- Closes the back of a countertop rice machine and shields mains parts. It comes off for service.
- Datum: x from the machine's middle, z up from the counter.
- Lies on the side panels' flanges, x ±134 to ±155, with M4 nuts at x ±144, z 60, 240 and 420.
- The base plate's edge, z 7 to 10, should be covered. The deck's rim hangs over the top from z 461.5; the deck's underside is at z 469.
- A mains inlet snaps into a 28.4 x 33.4 opening at (112, 36). Its barbs grip 1 mm behind its flange.
- The earth lead ends at (72, 36) on a press-in M4 stud.
- A power supply, 179 x 99, stands behind it at (-60, 393) and gives off about 20 W.
- Kitchen steam; fingers must stay out.
- 1,200 a year.

The inlet's barbs settle the thickness: 1 mm. A flat sheet is enough, because six screws hold it against the side flanges, so there are no bends. It is laser-cut from DC01 steel and powder coated against steam, with the earth point masked.

The sheet is 310 wide and runs from z 7 to 465. It hides the base plate's edge and reaches 3.5 mm up behind the deck's rim, which covers the top edge. The screw holes are 4.5 mm for M4.

Air enters low and leaves behind the supply: two fields of twelve slots, centred at z 90 and z 395. Each slot is 50 x 3.5 mm, too narrow for a finger. Each field opens about 20 cm².

The earth stud's 4 mm hole sits 40 mm from the inlet's centre, so that lead stays short.

CAD program (build123d, mm):

```python
"""Rear panel. With air slots low down and behind the supply. Drawn flat: x is the machine's, y is the height above the counter, and z runs from the outer face into the machine."""

import math
from build123d import *

HALF = 155
BASE_Z = 10
PANEL_T = 1
BASE_T = 3
PANEL_TOP = 465
REAR_SCREWS = [(s * 144, z) for s in (-1, 1) for z in (60, 240, 420)]
INLET_AT = (112, 36)
INLET_CUT = (28.4, 33.4)
BOND_AT = (72, 36)


def outline(points, plane=Plane.XY, inset=0):
    """A face through corners (u, v) or (u, v, radius), with its edges moved in by inset."""
    if sum(a[0] * b[1] - b[0] * a[1] for a, b in zip(points, [*points[1:], points[0]])) < 0:
        points = points[::-1]
    corners, edges = [], []
    for before, here, after in zip([points[-1], *points], points, [*points[1:], points[0]]):
        p = Vector(*here[:2])
        a, b = (p - Vector(*before[:2])).normalized(), (Vector(*after[:2]) - p).normalized()
        turn = math.atan2(a.cross(b).Z, a.dot(b))
        left = Vector(-a.Y - b.Y, a.X + b.X).normalized()
        p += left * (inset / math.cos(turn / 2))
        r = max(here[2] - math.copysign(1, turn) * inset, 0.3) if len(here) > 2 and here[2] else 0
        run = r * abs(math.tan(turn / 2))
        corners.append((p - a * run, p + left * math.copysign(r / math.cos(turn / 2) - r, turn), p + b * run, r))
    for (start, middle, end, r), following in zip(corners, [*corners[1:], corners[0]]):
        if r:
            edges.append(Edge.make_three_point_arc(start, middle, end))
        if (following[0] - end).length > 1e-6:
            edges.append(Edge.make_line(end, following[0]))
    return plane * Face(Wire(edges))


def box(u0, u1, v0, v1, r=0):
    return [(u0, v0, r), (u1, v0, r), (u1, v1, r), (u0, v1, r)]


with BuildPart() as p:
    with BuildSketch():
        add(outline(box(-HALF, HALF, BASE_Z - BASE_T, PANEL_TOP, 1.5)))
        with Locations(*REAR_SCREWS):
            Circle(2.25, mode=Mode.SUBTRACT)
        with Locations(INLET_AT):
            Rectangle(*INLET_CUT, mode=Mode.SUBTRACT)
        with Locations(BOND_AT):
            Circle(2, mode=Mode.SUBTRACT)
        with Locations((-60, 90), (-60, 395)), GridLocations(60, 10, 2, 6):
            SlotOverall(50, 3.5, mode=Mode.SUBTRACT)
    extrude(amount=PANEL_T)

result = p.part
```
